Hold the control receiver's T antenna upright over the tail of a small quadcopter. It weighs 1.5 g, but it can hit the ground when the craft flips, and it must not snap off.

With the floor as z 0 and y measured from the motors' middle (negative aft), the seat is a flat face at z 36. Two M2 × 12 screws at (±5, -62) come from above and need the top of their seat at about z 39 to reach their nuts.

The antenna lies across the craft with its axis at y -68.5, z 47, clear of the battery plug ahead and another antenna behind. Its middle body is 16.8 mm wide and 3.6 mm thick, with a stem and lead hanging 6.8 mm below the axis. On each side of the body is a round collar 4.5 mm across, and beyond it a thin, supple arm to 30 mm from the middle. Annual need: 6,000.

Two upright cheeks, one on each side of the body, leave the stem and lead free to hang between them. Polyurethane lets them fold in a crash and stand up again. The part is injection moulded, with the cavity open between the cheeks and a slide for each outer side.

The base is 2.8 mm thick, which puts the screw heads at z 38.8. From it the cheeks, 2.6 mm thick, lean outward: their inner faces are 7 mm from the centre line at the base and 9 mm at the antenna's axis. That leaves 0.6 mm beside the body.

Each cheek ends in an eye with a 4.5 mm bore for the collar, in a ring 9.4 mm across. The supple arms are threaded through the eyes and the cheeks spring back, shutting the body in. No clip or glue is needed.

The part in CadQuery (millimetres):

```python
"""Antenna fork."""

import math
import cadquery as cq

SIDES = (1, -1)
WHEELBASE = 142
PLATE_TOP = 33
M2_CLEAR = 2.2
TAIL_SCREW = (5, -62)
TONGUE_T, FORK_BASE_T = 3, 2.8
TONGUE = [(8.6, -66.4, 1), (8.6, -58.4, 3), (2.2, -58.4, 2), (0, -60.8, 1.5)]
FORK_Z = PLATE_TOP + TONGUE_T
EYE = (-68.5, 47)
EYE_R = 4.7
EYE_D = 4.5
FORK_INNER, FORK_T = (7, 9), 2.6  # x of a cheek's inner face at its root and at its eye
FORK_CHEEK = [(-60.5, FORK_Z, 0), (-60.5, 39.2, 1), (-64.2, 42, 3), (-63.9, 47.3, 0), (-72, 44, 0), (-68, 40.2, 2), (-66.4, FORK_Z, 0)]  # (y, z, radius)


def both_sides(*places):
    return [(side * x, y) for x, y in places for side in SIDES]


def mirrored(half):
    """The corners of a whole outline from those of its right half."""
    return half + [(-x, y, r) for x, y, r in reversed(half) if x]


def outline(plane, corners):
    """A closed wire on a workplane through corners (x, y, radius)."""
    points, arcs = [cq.Vector(x, y, 0) for x, y, _ in corners], []
    for k, (point, corner) in enumerate(zip(points, corners)):
        back, on = (points[k - 1] - point).normalized(), (points[(k + 1) % len(points)] - point).normalized()
        half = math.acos(back.dot(on)) / 2
        reach = corner[2] / math.tan(half)
        arcs.append((point + back * reach, point + (back + on).normalized() * (corner[2] * (1 / math.sin(half) - 1)), point + on * reach))
    wire = plane.moveTo(arcs[-1][2].x, arcs[-1][2].y)
    for (start, middle, end), corner in zip(arcs, corners):
        wire = wire.lineTo(start.x, start.y)
        if corner[2]:
            wire = wire.threePointArc((middle.x, middle.y), (end.x, end.y))
    return wire.close()


def lengthwise(corners):
    """A front profile (x, z), extruded along the whole craft."""
    return cq.Workplane("XZ").polyline(corners).close().extrude(WHEELBASE, both=True)


def fork_x(z):
    """The inner face of a cheek of the antenna fork."""
    return FORK_INNER[0] + (FORK_INNER[1] - FORK_INNER[0]) * (z - FORK_Z) / (EYE[1] - FORK_Z)


cheeks = (
    outline(cq.Workplane("YZ"), FORK_CHEEK)
    .extrude(15)
    .moveTo(*EYE)
    .circle(EYE_R)
    .extrude(15)
    .moveTo(*EYE)
    .circle(EYE_D / 2)
    .cutBlind(15)
    .intersect(lengthwise([(fork_x(30), 30), (fork_x(30) + FORK_T, 30), (fork_x(55) + FORK_T, 55), (fork_x(55), 55)]))
    .mirror("YZ", union=True)
)

base = (
    outline(cq.Workplane("XY", origin=(0, 0, FORK_Z)), mirrored(TONGUE))
    .pushPoints(both_sides(TAIL_SCREW))
    .circle(M2_CLEAR / 2)
    .extrude(FORK_BASE_T)
)

result = base.union(cheeks)
```
